- Purpose: carries the DIN rail with the control units inside a robot's cabinet.
- Datums: x from the rail's left end; height from the centre line of the slot below.
- It hangs on the inner face of a 30 mm aluminium profile, whose slot takes M5 nuts anywhere along it. The deck begins 15 mm above the slot line.
- DIN rail: 35 x 7.5 mm, 360 mm long, its centre 90 mm below the slot line, with M5 screws at x = 10 and 350.
- The units reach 42 mm above and below the rail's centre and up to 100 mm forward. They weigh 1.4 kg together.
- A hand plugging in a connector pushes with about 50 N.
- In service a cabinet panel covers the back.
- Dry, indoors; 50 a year.

A flat sheet is enough here, because the load is small and the profile holds the top edge. I cut it by laser from 3 mm aluminium, 400 x 158 mm with 4 mm corners, and leave it bare, since it sits in a dry cabinet.

It overlaps the rail by 20 mm at each end and goes 13 mm below the units, so they have a wall behind them. Three 5.5 mm holes on the slot line, at x = 10, 180 and 350, hang it from M5 slot nuts.

With the cabinet panel on, nobody can hold a nut behind it, so the rail's two screws go into self-clinching nuts. Their holes are 6.4 mm and need a closer fit than the laser gives, so they are drilled in a jig.

A push of 50 N at the rail, 75 mm below the profile's edge, bends the plate by about 0.1 mm, so it needs no folded edge.

CAD program (CadQuery, mm):

```python
"""Backplate, seen from the front. The rail's left end is at x = -80; y is the height above the floor, with the slot line at y = 975; the back is z = 0."""

import cadquery as cq

CLEAR = {2: 2.4, 2.5: 2.9, 3: 3.4, 4: 4.5, 5: 5.5, 6: 6.6, 8: 9, 10: 11, 12: 13}
CLINCH = {4: (5.4, 7.9), 5: (6.4, 8.7)}  # self-clinching nuts: hole, body
DECK_Z = 1000
DECK_T = 10
PROFILE = 30
BACKPLATE_X, BACKPLATE_Z, DIN_Z, DIN_X = (-100, 300), (830, 988), 885, (-80, 280)

BACKPLATE_SCREWS = [(x, DECK_Z - DECK_T - PROFILE / 2) for x in (-70, 100, 270)]
DIN_SCREWS = (DIN_X[0] + 10, DIN_X[1] - 10)

result = (
    cq.Workplane("XY", origin=(BACKPLATE_X[0], BACKPLATE_Z[0], 0))
    .box(BACKPLATE_X[1] - BACKPLATE_X[0], BACKPLATE_Z[1] - BACKPLATE_Z[0], 3, centered=False)
    .edges("|Z")
    .fillet(4)
    .faces(">Z")
    .workplane(origin=(0, 0, 0))
    .pushPoints(BACKPLATE_SCREWS)
    .hole(CLEAR[5])
    .faces(">Z")
    .workplane(origin=(0, 0, 0))
    .pushPoints([(x, DIN_Z) for x in DIN_SCREWS])
    .hole(CLINCH[5][0])
)
```
